- Use: one at each end of a permanent-magnet rotor, 10,000 a year. Metal is drilled out of it to balance the rotor.
- Shaft: ground seat of 34.04 ± 0.008 mm. The plate is pressed on and must still grip with the rotor at 110 °C.
- Place: the front one sets the core 6 mm behind the shaft's collar.
- Magnets: a ring from 77 to 83.2 mm across ends 0.25 mm from the plate's face. Their flux must not leak away through it.
- Bandage: resin-soaked glass tape is wound over magnets and plates alike and must lie flat.
- Speed: 5,000 rpm; the rotor weighs about 5 kg.

The plate covers the magnets' ends at a quarter of a millimetre, so ordinary steel would short their flux. Stainless 303 is practically non-magnetic and drills and turns well. A plain ring is turned from hollow bar and parted off.

Stainless grows more than the steel shaft, by about 0.0002 mm a kelvin on 34 mm. The bore is 34 JS7, so the least interference is 0.02, which lasts 100 K: grip to about 120 °C, a small margin over the 110 asked.

It is 6 thick, as the core's place demands. That is enough to balance with: a 6 mm hole 4 deep removes 0.9 g, or 31 g mm at 35 mm radius.

The outside is 83.1, just under the magnets, which leaves room for resin and lets the bandage run on level. All edges have 0.5 chamfers, to start the press fit and spare the tape.

CAD program (build123d, mm):

```python
"""Balancing plate."""

from build123d import *

LEAD_IN = 0.5
CORE_D = 77
MAGNET_T = 3.1
BALANCE_T = 6
MAGNETS_D = CORE_D + 2 * MAGNET_T
BALANCE_D = MAGNETS_D - 0.1  # room for the bandage's resin
CORE_SEAT_D = 34


def outline(points, plane=Plane.XY):
    """A face through corners (u, v) or (u, v, radius)."""
    if sum(a[0] * b[1] - b[0] * a[1] for a, b in zip(points, points[1:] + points[:1])) < 0:
        points = points[::-1]
    with BuildSketch() as sketch:
        Polygon(*[p[:2] for p in points], align=None)
        for p in points:
            if len(p) > 2:
                fillet(sketch.vertices().sort_by_distance((p[0], p[1], 0))[0], p[2])
    return plane * sketch.sketch.face()


def section(points):
    """A half section (radius, z), to be revolved about Z."""
    return outline(points, Plane.XZ)


bore, rim = CORE_SEAT_D / 2, BALANCE_D / 2
with BuildPart() as plate:
    revolve(section([(bore, 0), (rim, 0), (rim, BALANCE_T), (bore, BALANCE_T)]), Axis.Z)
    chamfer(plate.edges().filter_by(GeomType.CIRCLE), LEAD_IN)

result = plate.part
```
